A casualty of up to 200 kg lies on a surface stretched between two stretcher poles, 34 mm in diameter and 534 mm apart between axes. Along the poles, from the middle, clamps take hold beyond ±949 mm, hinges occupy ±95 mm, and feet with cross-plates occupy −651 to −519 mm and 619 to 751 mm; all of these need the bare pole. So do the other half's feet, which come down on the poles at −711 to −659 and 559 to 611 mm when the stretcher is folded. The cross-plates leave 71 mm for the surface to sag below the poles' tops. It must fold with the stretcher and wipe clean of blood and mud, and 100 are needed a year.

It has to fold, sag a little and wipe clean, so I use coated fabric, 0.8 mm thick, cut and sewn; 100 a year justify no tool beyond a form. The length is 1,866 mm, which stays 16 mm clear of the clamps.

Each edge goes round its pole and is sewn to the underside with a 12 mm overlap. The poles slide into these sleeves, and the load pulls along the cloth, with no lacing or eyelets to tear out.

Three cutouts on each side, 247, 286 and 260 mm long, bare the poles at the feet and the hinge. They reach in to 220 mm from the centreline, just past the sewn edge, and have 40 mm corners so that the cloth does not start tearing there.

About 1,070 mm of sleeve is left on each side. With 60 mm of sag the sideways pull is 1,962 N × 534 ÷ (8 × 60) ≈ 2.2 kN, or about 2 N per millimetre of sleeve.

The model, in CadQuery:

```python
"""Bed. Origin midway between the poles' axes. Each edge goes round its pole and is sewn to the underside."""

import math
import cadquery as cq

sin, cos, tan = (lambda a, f=f: f(math.radians(a)) for f in (math.sin, math.cos, math.tan))
POLE_X = 267
POLE_D = 34
BED_T = 0.8
BED_L = 1866
BED_WRAP = 55
BED_HEM = 12
BEND_R = 3
CUTOUTS, CUTOUT_X, CUTOUT_R = ((-725, -478), (-143, 143), (525, 785)), 220, 40


def around(centre, radius, angle):
    """A point on a circle, the angle taken clockwise from the top."""
    return (centre[0] + radius * sin(angle), centre[1] + radius * cos(angle))


r = POLE_D / 2
pole = (POLE_X, 0)
leave = around(pole, r, 180 + BED_WRAP)
hem_z = r - 0.02
seam = leave[0] - (hem_z - leave[1]) / tan(BED_WRAP)
bend_out = BEND_R + BED_T
bend = (seam - bend_out * tan(BED_WRAP / 2), hem_z - bend_out)

bed = (
    cq.Workplane("XZ")
    .moveTo(0, r + BED_T)
    .lineTo(POLE_X, r + BED_T)
    .threePointArc(around(pole, r + BED_T, 90), around(pole, r + BED_T, 180 + BED_WRAP))
    .lineTo(*around(bend, BEND_R, BED_WRAP))
    .threePointArc(around(bend, BEND_R, BED_WRAP / 2), around(bend, BEND_R, 0))
    .lineTo(seam - BED_HEM, hem_z - BED_T)
    .lineTo(seam - BED_HEM, hem_z)
    .lineTo(*around(bend, bend_out, 0))
    .threePointArc(around(bend, bend_out, BED_WRAP / 2), around(bend, bend_out, BED_WRAP))
    .lineTo(*leave)
    .threePointArc(around(pole, r, 90), (POLE_X, r))
    .lineTo(0, r)
    .close()
    .extrude(BED_L / 2, both=True)
)

for a, b in CUTOUTS:
    below = cq.Workplane("XY", origin=(POLE_X, (a + b) / 2, r - 0.01)).rect(4 * POLE_D, b - a).extrude(-2 * POLE_D)
    cutout = (
        cq.Workplane("XY", origin=(CUTOUT_X, a, r - 0.01))
        .box(POLE_X + POLE_D - CUTOUT_X, b - a, POLE_D, centered=False)
        .edges("|Z")
        .edges("<X")
        .fillet(CUTOUT_R)
    )
    bed = bed.cut(below).cut(cutout)

result = bed.mirror("YZ", union=True)
```
